A user who lifts the lid of an autoclave's water reservoir should see from a wet stick how much water is left, where 8 litres is full and one cycle takes about 5. The stick hangs from a plastic spigot 6.2 mm in diameter in the lid's centre, which has a 2.3 mm pilot hole 8 mm deep and ends 132.6 mm above the reservoir's floor; the reservoir measures 187.6 x 337.6 mm inside, and lid and stick come out together through a 110 mm opening. The water can come near 100 °C, and 600 sticks are needed a year.

The floor area turns height into volume: 187.6 x 337.6 = 63,300 mm², so each litre stands 15.8 mm high. Three notches in one edge lie 110.6, 75.6 and 40.6 mm above the floor and mark 7.0, 4.8 and 2.6 litres. Water has to stand just above the middle notch for a full cycle. Notches can't wear or wash off as print would, and they are cut along with the outline.

The stick is a strip of stainless 304, 12 mm wide and 1 mm thick, which stands hot water without a coating. It ends 20.6 mm above the floor, so it doesn't hold the lid up.

One bend makes a flange that lies flat against the spigot, with a 3.3 mm hole for a 3 x 8 tapping screw. The strip hangs 9 mm to the side of that screw, which leaves room for its head and a screwdriver from below.

It is laser-cut, folded once and tumbled, so the edges are safe to wipe.

The model, in CadQuery:

```python
"""Dipstick, as it hangs. z = 0 lies 155.6 mm above the reservoir's floor, and the z axis is the spigot's."""

import cadquery as cq

TRAY_T = 1
STICK_AT = -23

# Sheet with one square bend, of inside radius TRAY_T
result = (
    cq.Workplane("XZ")
    .polyline([
        (-6, STICK_AT - TRAY_T),
        (9, STICK_AT - TRAY_T),
        (9, -135),
        (9 + TRAY_T, -135),
        (9 + TRAY_T, STICK_AT),
        (-6, STICK_AT),
    ])
    .close()
    .extrude(6, both=True)
    .edges(cq.selectors.NearestToPointSelector((9, 0, STICK_AT - TRAY_T)))
    .fillet(TRAY_T)
    .edges("|Y and >X and >Z")
    .fillet(2 * TRAY_T)
)

# Screw hole
result = result.cut(
    cq.Workplane("XY", origin=(0, 0, STICK_AT)).circle(3.3 / 2).extrude(-TRAY_T)
)

# Level notches
for z in (-45, -80, -115):
    result = result.cut(
        cq.Workplane("YZ", origin=(8, 0, 0))
        .polyline([(6, z - 1.5), (6, z + 1.5), (3, z)])
        .close()
        .extrude(3)
    )
```
